Inside a lifting robot, four screw-driven nuts must rise together without turning, and the sideways push of a braking 1,000 kg load, 1.8 kN, must reach four guide posts instead of the screws. This part joins them; 200 are needed a year. From its centre, the nuts are at (±254, ±279): each has a 36 mm spigot above an 80 mm flange with four M8 threads on a 58 mm circle, and an 80 mm column stands directly above. The posts, 25 mm with an M10 thread in the top, are at (±205, ±160); they stand loosely in their sleeves until they are fastened from above. Two sensor flags take M4 screws at x ±96 and ±116, y 247. Electronics on a 336 x 440 mm plate stand in the middle and rise past this part's full height.

The payload goes from column to nut straight through the plate's thickness, so the plate itself has to hold the group square and take the sideways push. One 12 mm S355 plate does that without welds that could pull it out of flat.

The electronics make it a ring: a 344 x 470 window clears their plate by 4 mm at the sides and 15 at the ends. The side rails are 60 mm wide and the end rails 45. Lobes of 45 mm radius reach out to the nuts and give each 80 mm flange a full seat.

The outline is laser-cut. The 36 mm nut bores and the post seats are then machined in one set-up, because their squareness decides whether the posts bind.

Each post seat is a recess from below, 25.6 mm across and 2 deep, with an 11 mm hole. The 0.6 mm of play lets the frame drop over four standing posts before their screws draw them up. The flags' M4 threads go into the rear rail.

CAD program (FreeCAD, mm):

```python
"""Lifting frame."""

import math

import FreeCAD as App
import Part
from FreeCAD import Vector

PILOT_DEPTH = 2
JACK_X = 254
JACK_Y = 279
FRAME_T = 12
FRAME_WINDOW = (344, 470)
FRAME_WAIST = (464, 560)
LOBE_R = 45
NUT_D = 36
NUT_PCD = 58
GUIDE_X = 205
GUIDE_Y = 160
GUIDE_D = 25
GUIDE_SEAT = GUIDE_D + 0.6  # a post stands in its sleeve, on its circlip, before its screw draws it to the frame
FLAG_X = 106
FLAG_Y = 225
FLAG_PITCH = 20
FLAG_BACK = 22
CLEAR = {3: 3.4, 4: 4.5, 5: 5.5, 6: 6.6, 8: 9, 10: 11}


def quad(x, y):
    """Front left, front right, rear right, rear left."""
    return [(-x, -y), (x, -y), (x, y), (-x, y)]


def ring(pcd, count=4, start=45, at=(0, 0)):
    angles = [math.radians(start + 360 * k / count) for k in range(count)]
    return [(at[0] + pcd / 2 * math.cos(a), at[1] + pcd / 2 * math.sin(a)) for a in angles]


def plate(size):
    """A block of the frame's thickness, centred on the origin in x and y."""
    return Part.makeBox(size[0], size[1], FRAME_T, Vector(-size[0] / 2, -size[1] / 2, 0))


JACKS = quad(JACK_X, JACK_Y)
GUIDES = quad(GUIDE_X, GUIDE_Y)
NUT_HOLES = [hole for at in JACKS for hole in ring(NUT_PCD, at=at)]
FLAG_HOLES = [(side * FLAG_X + k * FLAG_PITCH / 2, FLAG_Y + FLAG_BACK) for side in (-1, 1) for k in (-1, 1)]

# one lobe, its round end about the origin and its root towards -x
sides = Part.makePolygon([
    Vector(0, LOBE_R, 0),
    Vector(-110, LOBE_R, 0),
    Vector(-110, -LOBE_R, 0),
    Vector(0, -LOBE_R, 0),
])
end = Part.Arc(Vector(0, -LOBE_R, 0), Vector(LOBE_R, 0, 0), Vector(0, LOBE_R, 0)).toShape()
lobe = Part.Face(Part.Wire(sides.Edges + [end])).extrude(Vector(0, 0, FRAME_T))

lobes = []
for x, y in JACKS:
    turn = App.Rotation(Vector(0, 0, 1), math.degrees(math.atan2(y, x)))
    lobes.append(lobe.transformed(App.Placement(Vector(x, y, 0), turn).toMatrix()))

window = plate(FRAME_WINDOW)
window = window.makeFillet(20, [e for e in window.Edges if abs(e.BoundBox.ZLength - FRAME_T) < 0.01])

frame = plate(FRAME_WAIST).multiFuse(lobes).removeSplitter().cut(window)

holes = []
for d, points in ((NUT_D, JACKS), (CLEAR[8], NUT_HOLES), (4, FLAG_HOLES), (CLEAR[10], GUIDES)):
    for x, y in points:
        holes.append(Part.makeCylinder(d / 2, FRAME_T + 2, Vector(x, y, -1)))
for x, y in GUIDES:
    holes.append(Part.makeCylinder(GUIDE_SEAT / 2, PILOT_DEPTH + 1, Vector(x, y, -1)))

result = frame.cut(holes).removeSplitter()
Part.show(result)
```
